- Holds a quadcopter's motor under its arm's tip and ties it sideways to the body.
- Origin on the motor's axis, x outward along the arm, y to one side, mm.
- Below: motor face with four M3 threads on a 16 circle, at 45° to the arm.
- Above: the arm, 5 thick, with a tenon 6 long centred on the origin and a second from x 7.5 to 10, both 2.9 deep. Round it, a clamp 20 square with the same four screws.
- Body end: one M3 screw at (-76.7, 43.5). Half of the sites are mirror images.
- A 200 N sideways knock at the motor comes to 406 N, push or pull, between the two ends.
- The propeller draws its air past this piece.
- 1,200 a year, outdoor use.

Pad and strut are one flat piece, routed from 3 mm 7075-T6, so no joint lies between them. The outline has no top or bottom, so turning it over serves the mirrored sites and one part covers all 1,200.

The strut is 5.5 mm wide. Its smallest section is beside the root hole: (8 - 3.2) x 3 = 14.4 mm², or 28 MPa at 406 N. The highest stress is at the other end, because the strut aims 7.8 mm beside the motor's axis. Where it runs into the pad's fillet, its middle lies 6.5 mm off the line between the two ends. If the arm takes none of the bending, that adds 406 x 6.5 / (3 x 5.5² / 6) = about 175 MPa to 25 MPa of plain push or pull. The sum, 200 MPa, is well under the 500 MPa or so at which 7075-T6 yields. In compression, taken as 90 mm long with hinged ends, it buckles at about 1.1 kN. A wider strut would only block more air.

The pad is 20 mm square with 5 mm corners, like the clamp above it. Its centre slot is 6.1 x 5.1 mm and its edge notch is 2.6 mm deep, so both tenons drop in with 0.1 mm of play. At 3 mm the pad is just thicker than the tenons are deep, which keeps them off the motor. Fillets ease the strut into pad and root boss.

The part in CadQuery (millimetres):

```python
"""Brace. The motor pad with its flat strut; x runs along the arm. It is turned over for the other side."""

import math
import cadquery as cq

WHEELBASE = 270
REACH = WHEELBASE / 2
ROOT2 = math.sqrt(2)
BRACE_ROOT = (10.5, 72)
M3_CLEAR = 3.2
RELIEF_R = 1.05
RELIEF_IN = 0.65
PLAY = 0.1  # across a tenon in its mortise
ARM_T = 5
CLAW = 2.5
TIP_TENON = 6
BRACE_T, BRACE_W, BRACE_BOSS, BRACE_AIM = 3, 5.5, 4, (5, 6.3)
PAD, PAD_R = 20, 5
MOTOR_CIRCLE = 16  # standard 4 x M3 motor face


def mortise(length):
    """A slot for an arm's tenon, with relieved corners."""
    return (
        cq.Workplane("XY")
        .box(length, ARM_T + PLAY, BRACE_T)
        .rarray(length - 2 * RELIEF_IN, ARM_T + PLAY - 2 * RELIEF_IN, 2, 2)
        .circle(RELIEF_R)
        .extrude(BRACE_T / 2, both=True)
    )


dx, dy = BRACE_ROOT[0] - REACH / ROOT2, BRACE_ROOT[1] - REACH / ROOT2
root = cq.Vector((dx + dy) / ROOT2, (dy - dx) / ROOT2, 0)
run, socket, notch = cq.Vector(*BRACE_AIM) - root, mortise(TIP_TENON + PLAY), mortise(2 * (CLAW + PLAY))

along = cq.Plane(origin=root, xDir=run, normal=(0, 0, 1))
strut = cq.Workplane(along).box(run.Length, BRACE_W, BRACE_T, centered=(False, True, True))
boss = cq.Workplane(along).circle(BRACE_BOSS).extrude(BRACE_T / 2, both=True)

brace = (
    cq.Workplane("XY")
    .box(PAD, PAD, BRACE_T)
    .edges("|Z")
    .fillet(PAD_R)
    .union(strut)
    .edges("|Z")
    .edges(cq.selectors.NearestToPointSelector((-8, 9, 0)))
    .fillet(2)
    .union(boss)
    .edges("|Z")
    .filter(lambda e: abs((e.Center() - root).Length - BRACE_BOSS) < 1e-4)
    .fillet(3)
    .cut(socket)
    .cut(notch.translate((PAD / 2, 0, 0)))
)
brace = brace.moveTo(root.x, root.y).circle(M3_CLEAR / 2).extrude(BRACE_T / 2, both=True, combine="cut")
brace = (
    brace.polarArray(MOTOR_CIRCLE / 2, 45, 360, 4)
    .circle(M3_CLEAR / 2)
    .extrude(BRACE_T / 2, both=True, combine="cut")
)

result = brace
```
